- Job: carries the bearing on which a small robot's front axle beam rocks, 3° each way, over uneven ground.
- Beam: mild steel box section, 30 mm deep along the pivot, 50 mm high, 2 mm walls. The pivot axis crosses it at mid-height and mid-length.
- Pin: 12 mm, fixed in two plates that stand 32.4 mm apart, one before and one behind the beam.
- Bearings: two flanged plastic bushes, 12 bore, 14 outside, 15 long overall, with flanges 20 across and 1 mm thick. One enters from each side.
- Load: 1,620 N vertical, bumps included.
- Outdoors, wet and muddy.
- 150 a year.

The load must pass from two thin walls into a pin, and the bushes need one straight seat. A solid bar right through the beam does both. I saw it from 20 mm S235 round, which welds to the beam without fuss.

The diameter follows the bush flange: 20 mm backs it fully and leaves 3 mm of wall round a 14 mm bore. The length is the beam's own 30 mm. Both ends are dressed flush after welding, because the two flanges leave only 0.4 mm of play between the plates.

Welding would pull a finished bore out of round, so drilling and reaming come afterwards, in one pass for both bushes. A 0.5 mm lead-in at each end eases its bush in, since a sharp edge can shave the plastic as it is pressed in. Pressure on the bushes is low: 1,620 N / (12 × 28 mm) = 4.8 MPa.

The model, in FreeCAD:

```python
"""Pivot boss. Welded through the beam and dressed flush."""

import FreeCAD as App
import Part
from FreeCAD import Vector

LEAD_IN = 0.5  # chamfer at the mouth of a close bore
BEAM_W = 30
PIVOT_D = 12
PIVOT_BOSS_D = 20

bore_r = PIVOT_D / 2 + 1

boss = Part.makeCylinder(PIVOT_BOSS_D / 2, BEAM_W)
boss = boss.cut(Part.makeCylinder(bore_r, BEAM_W))
boss = boss.cut(Part.makeCone(bore_r - LEAD_IN, bore_r + LEAD_IN, 2 * LEAD_IN, Vector(0, 0, BEAM_W - 2 * LEAD_IN)))
boss = boss.cut(Part.makeCone(bore_r + LEAD_IN, bore_r - LEAD_IN, 2 * LEAD_IN))  # the same lead-in for the bush from the other end

result = boss
Part.show(result)
```
